Design the palm-side shell of a robot's right hand, which holds things of up to 1.5 kg. Each of its four fingers bends with up to 1 N m and presses 60 mm or more from its knuckle. From the wrist's centre, x runs to the fingers, y out of the palm and z to the thumb's side. Inside is a metal plate from y = -10 to -6; screws come through it from the back of the hand at (x, z) = (72, ±15) and (119, ±34). The back shell meets this one at y = -8, and a knuckle cover is bonded on at x = 138. The thumb's motor reaches y = 21 near x = 98. The thumb's root, 30 long, swings through 90° about an axis along x at y = 10, z = 23. A rubber pad is bonded outside. The hand begins at x = 54. It is used indoors, and 50 are needed a year.

The thumb's motor sets the depth. With its case at y = 21 and a 2 mm wall, the skin has to lie at y = 24, which leaves 1 mm inside. The palm bears the grip as well as the thing's 15 N: four fingers at 1 N m, 60 mm from their knuckles, press with 4 × 1 / 0.06 = 67 N, so it is 82 N in all, spread over the palm. If only the 50 mm of skin before and behind the thumb's opening carried it, over the 68 mm between the outer posts, it would see 82 × 68 / 8 = 697 N mm, and 697 / (50 × 2² / 6) = 21 MPa. Printed PA12 bears about 45, so 2 mm will do; where the skin gives by the 1 mm, the thumb's motor backs it. The shell is printed and painted, as 50 a year is far too few for a mould.

No screw head should show where the hand grips. Four 7 mm posts therefore stand on the metal plate, with 1.8 mm pilot holes 10 deep, and tapping screws from the back clamp both shells to the plate. The thumb's opening is 34 long, 2 mm clear of the root at each end. It runs out through the shell's edge at y = -7.7. If it stopped at y = -5.8, just past the root, a strip only 1.9 high, 2 thick and 34 long would be left beside the thumb, and a push of some 13 N at its middle would break it (45 MPa × 1.27 mm³ × 8 / 34 mm). At the fingers the edge stops 0.15 short, for the bond line. A shallow groove runs round the cuff at x = 67.

CAD program (CadQuery, mm):

```python
"""Right palm. It is drawn as the left one, which faces -y, and mirrored at the end, so that y runs out of the palm."""

import math
import cadquery as cq

THIN = 2
SEAM = 0.6
BOND = 0.15
HAND_BASE = 54
THUMB_AT = (98, -10, 23)
CUFF_X = 67
PALM_PLATE, PALM_SCREWS = 6, [(72, -15), (72, 15), (119, -34), (119, 34)]
HAND_SKIN = ((HAND_BASE, 31, -22, 22, 4), (72, 38, -24, 23, 4), (105, 47, -24, 23, 4), (140, 49, -21, 21, 4.5), (157, 48, -14, 16, 5))
FAR = 500


def section(x, half, low, high, n):
    """The outline across x. A fullness of 2 is an ellipse, 6 nearly a rectangle."""
    mid, edges, count = (low + high) / 2, [], 14
    for rise in (high - mid, low - mid):
        turns = [k * math.pi / 200 for k in range(201)]
        fine = [(half * math.copysign(abs(round(math.cos(t), 9)) ** (2 / n), math.cos(t)), mid + rise * abs(round(math.sin(t), 9)) ** (2 / n)) for t in turns]
        run = [0]
        for a, b in zip(fine, fine[1:]):
            run.append(run[-1] + math.dist(a, b))
        points = []
        for k in range(count + 1):
            s = run[-1] * k / count
            i = max(j for j in range(len(run) - 1) if run[j] <= s)
            across, up = (a + (b - a) * (s - run[i]) / (run[i + 1] - run[i]) for a, b in zip(fine[i], fine[i + 1]))
            points.append(cq.Vector(x, up, -across))
        ways = [cq.Vector(0, way * math.copysign(run[-1] / count, rise), 0) for way in (1, -1)]
        edges.append(cq.Edge.makeSpline(points, tangents=ways, parameters=list(range(count + 1)), scale=False))
    return cq.Wire.assembleEdges(edges)


def even(rows):
    """Rows at even steps, on curves that pass through the given ones and never overshoot them."""
    steps = [math.hypot(b[0] - a[0], max(abs(v - u) for u, v in zip(a[1:4], b[1:4]))) for a, b in zip(rows, rows[1:])]
    rates = [[(v - u) / h for u, v in zip(a, b)] for a, b, h in zip(rows, rows[1:], steps)]
    slopes = [rates[0], *([2 * p * q / (p + q) if p * q > 0 else 0 for p, q in zip(a, b)] for a, b in zip(rates, rates[1:])), rates[-1]]
    out, count = [], min(2 * len(rows) + 2, 26)
    for i in range(count):
        s, k = i * sum(steps) / (count - 1), 0
        while k < len(steps) - 1 and s > steps[k]:
            s, k = s - steps[k], k + 1
        t, h = s / steps[k], steps[k]
        out.append([(1 + 2 * t) * (1 - t) ** 2 * a + t * (1 - t) ** 2 * h * p + t * t * (3 - 2 * t) * b + t * t * (t - 1) * h * q
                    for a, b, p, q in zip(rows[k], rows[k + 1], slopes[k], slopes[k + 1])])
    return out


RELIEF = 0.7
BAND_X = 138


def hand(inset):
    """A smooth solid along x through the rows of the skin, its surface moved in by inset. It is open at the wrist and shut at the knuckles."""
    rows, moved = even(HAND_SKIN), []
    for k, (x, half, low, high, n) in enumerate(rows):
        a, b = rows[max(k - 1, 0)], rows[min(k + 1, len(rows) - 1)]
        dx, dw, dh = b[0] - a[0], b[1] - a[1], (b[3] - b[2] - a[3] + a[2]) / 2
        along = inset * dh / math.hypot(dx, dh)  # each row steps along the surface's normal, and narrows to suit its own slope
        across = lambda d: (inset * math.hypot(dx, d) - along * d) / dx
        moved.append([x + along, half - across(dw), low + across(a[2] - b[2]), high - across(b[3] - a[3]), n])
    for k, near, x in ((0, moved[1], rows[0][0] - 0.3 * inset), (-1, moved[-2], rows[-1][0] - inset)):
        moved[k] = [v + (w - v) * (x - moved[k][0]) / (near[0] - moved[k][0]) for v, w in zip(moved[k], near)]
    return cq.Workplane(obj=cq.Solid.makeLoft([section(*r) for r in moved]))


def thumb_room():
    """It ends in the seam between the shells, so that no thin strip is left beside the thumb."""
    x, _, z = THUMB_AT
    low, high = z - 17, 90
    return (
        cq.Workplane("XZ", origin=(x, PALM_PLATE + 2, (low + high) / 2))
        .rect(34, high - low)
        .extrude(68)
        .edges("|Y")
        .fillet(14)
    )


def hand_wall():
    """A wall between two bodies, with posts left standing inside it, less its openings."""
    posts = cq.Workplane("XZ", origin=(0, PALM_PLATE, 0)).pushPoints(PALM_SCREWS).circle(7 / 2).extrude(FAR)
    cuff = cq.Workplane("YZ", origin=(CUFF_X, 0, 0)).rect(120, 120).extrude(1.2).cut(hand(RELIEF))
    return hand(0).cut(hand(THIN).cut(posts)).cut(thumb_room()).cut(cuff)


def make_left_palm():
    half_space = cq.Workplane("XY", origin=(0, PALM_PLATE + 2 - SEAM / 2 - FAR, 0)).box(
        BAND_X - BOND, FAR, 2 * FAR, centered=(False, False, True)
    )
    screws = cq.Workplane("XZ", origin=(0, PALM_PLATE, 0)).pushPoints(PALM_SCREWS).circle(1.8 / 2).extrude(10)
    return hand_wall().intersect(half_space).cut(screws)


result = make_left_palm().mirror("XZ")
```
